This is the cutting blade of a spokeshave. It lies on a bed at 45° to the sole and slides along it to set the depth. Distances u run up the bed from the sole, on the blade's midline.

- The bed starts at u 1.5, between walls 55 mm apart up to u 10.5 and 61 mm apart above it; the blade must be able to tilt 2° between them.
- A fixed screw stands at u 17.5, with a 5.49 mm shank and an 8.6 mm head. The blade must lift off over the head, and travel at least 6.5 mm down and 2 mm up.
- Two nut collars, 14 mm across and 2.5 mm thick, drive it both ways. They are centred at u 36.8, 17.75 mm each side of the midline, and stand 1.5 mm above the bed.
- The nuts' heads begin at u 46.
- A clamp presses 560 N at u 1.6 and 700 N at u 30.3.
- Cutting force is 150 N, in oak; users sharpen on ordinary stones.
- 20,000 a year.

Tool steel O1 hardens in oil and takes a fine edge on ordinary stones. The blank is pierced from strip, hardened, then ground on both faces and the bevel, and oiled.

The blade is 1.8 mm thick, so the collars' 1.5 mm stays below its upper face. At 54 mm wide it has 0.5 mm of room each side for tilting. The 30° bevel faces the bed and leaves 15° of relief behind the edge. Its heel ends at u 1.3, just short of the bed, so the full thickness is supported.

The long slot is 9.5 mm wide to pass the screw's head. It runs from u 12.5 to 27, which gives 6.75 mm of travel down and 2.25 mm up. The cross slots narrow to 2.75 mm in the middle. That leaves 0.25 mm of play on the collars, while the wider ends let the blade tilt. Inner corners are rounded against quench cracks. The arched top stays below the nuts' heads.

The part in FreeCAD (millimetres):

```python
"""Blade."""

import math

import FreeCAD as App
import Part
from FreeCAD import Vector

BED_ANGLE = 45
STUD_SPACING = 35.5
STUD_XS = (-STUD_SPACING / 2, STUD_SPACING / 2)
BLADE_W, SHOULDER_AT, ARCH_AT, SHOULDER_R = 54, 39.5, 45.5, 2
BLADE_T, BEVEL = 1.8, 30
COLLAR_AT, EYE_D, EYE_SPACING, WAIST = 36.8, 3.8, 8, 2.75  # the waisted slots for the nuts' collars, with 0.25 of play
SLOT_W, SLOT_FROM, SLOT_TO, SLOT_R = 9.5, 12.5, 27, 3  # passes the centre screw's head
EDGE_AT = -BLADE_T / math.tan(math.radians(BED_ANGLE))  # level with the sole


def upright_edges(shape):
    return [e for e in shape.Edges if abs(e.tangentAt(e.FirstParameter).z) > 0.999]


def waisted_slot():
    """Two eyes joined by flanks that bulge in, so that the blade can skew on the collar."""
    lean = 2 * math.atan((EYE_D - WAIST) / EYE_SPACING)
    x, y = EYE_SPACING / 2 - EYE_D / 2 * math.sin(lean), EYE_D / 2 * math.cos(lean)
    end = (EYE_SPACING + EYE_D) / 2
    arcs = [
        Part.Arc(Vector(-x, y, 0), Vector(0, WAIST / 2, 0), Vector(x, y, 0)),
        Part.Arc(Vector(x, y, 0), Vector(end, 0, 0), Vector(x, -y, 0)),
        Part.Arc(Vector(x, -y, 0), Vector(0, -WAIST / 2, 0), Vector(-x, -y, 0)),
        Part.Arc(Vector(-x, -y, 0), Vector(-end, 0, 0), Vector(-x, y, 0)),
    ]
    wire = Part.Wire([arc.toShape() for arc in arcs])
    return Part.Face(wire).extrude(Vector(0, 0, BLADE_T))


def blade_blank():
    half, slot = BLADE_W / 2, waisted_slot()
    left, right = Vector(-half, SHOULDER_AT, 0), Vector(half, SHOULDER_AT, 0)
    sides = Part.makePolygon([left, Vector(-half, EDGE_AT, 0), Vector(half, EDGE_AT, 0), right])
    arch = Part.Arc(right, Vector(0, ARCH_AT, 0), left).toShape()
    blank = Part.Face(Part.Wire(sides.Edges + [arch])).extrude(Vector(0, 0, BLADE_T))
    shoulders = [e for e in upright_edges(blank) if e.Vertexes[0].Y > SHOULDER_AT - 0.01]
    blank = blank.makeFillet(SHOULDER_R, shoulders)

    screw_slot = Part.makeBox(SLOT_W, SLOT_TO - SLOT_FROM, BLADE_T, Vector(-SLOT_W / 2, SLOT_FROM, 0))
    screw_slot = screw_slot.makeFillet(SLOT_R, upright_edges(screw_slot))
    blank = blank.cut(screw_slot)
    for x in STUD_XS:
        blank = blank.cut(slot.translated(Vector(x, COLLAR_AT, 0)))
    return blank


heel = EDGE_AT + BLADE_T / math.tan(math.radians(BEVEL))
bevel = Part.Face(  # the bevel faces the bed
    Part.makePolygon(
        [
            Vector(-BLADE_W, EDGE_AT, 0),
            Vector(-BLADE_W, heel, 0),
            Vector(-BLADE_W, EDGE_AT, BLADE_T),
            Vector(-BLADE_W, EDGE_AT, 0),
        ]
    )
).extrude(Vector(2 * BLADE_W, 0, 0))

result = blade_blank().cut(bevel)
Part.show(result)
```
